Two sensor leads, each 2 mm thick, come down from the knee of a powered prosthetic leg, one of them in a loop that flexes through 120°, and below the joint they must be held so that no pull reaches the electronics. They run down the flat outer side of the aluminium shank, 0.6 mm behind and 1.8 mm ahead of the knee axis, and the part grips them 52 mm below that axis, where the shank has M2.5 threads 14 mm behind and 11.5 mm ahead. The bent knee's bracket, with the sensor plate bolted on it, comes down to 45 mm below the axis at the plate's screw heads and the straight knee's crank stays more than 20 mm ahead of it; 5 are needed a year.

Soft leads are held by squeezing them a little over some length. A bar with a shallow channel does this, and it prints in ABS in minutes.

The channel is 1.6 mm deep, so each 2 mm lead is pressed by 0.4 mm when the bar sits down on the shank. The depth limits the squeeze, however hard the screws are turned. It is 12 mm wide, which takes both leads side by side, and 9 mm long, the bar's full width.

The bar is 33 mm long and 5 mm thick, which leaves 3.4 mm over the channel. It reaches about 15 mm ahead of the axis and its top edge lies 47.5 mm below it, clear of crank and bracket.

Two 2.9 mm holes, 25.5 mm apart, take M2.5 × 10 screws, which enter the shank by 5 mm.

The model, in CadQuery:

```python
"""Cable clamp. The origin lies on the shank's outer face, 52 mm below the knee axis: x runs forward, y up the shank and z out of it."""

import cadquery as cq

ABOVE = (True, True, False)
CLAMP_SCREWS = (-14, 11.5)
CLAMP_SIZE, CLAMP_WAY = (33, 9, 5), (12, 1.6)  # squeezes the 2 mm leads

middle = (sum(CLAMP_SCREWS) / 2, 0, 0)
way = cq.Workplane("XY", origin=middle).box(CLAMP_WAY[0], CLAMP_SIZE[1], CLAMP_WAY[1], centered=ABOVE)
holes = cq.Workplane("XY").pushPoints([(x, 0) for x in CLAMP_SCREWS]).circle(2.9 / 2).extrude(CLAMP_SIZE[2])

clamp = (
    cq.Workplane("XY", origin=middle)
    .box(*CLAMP_SIZE, centered=ABOVE)
    .edges("|Z")
    .fillet(2)
    .cut(way)
    .cut(holes)
)

result = clamp
```
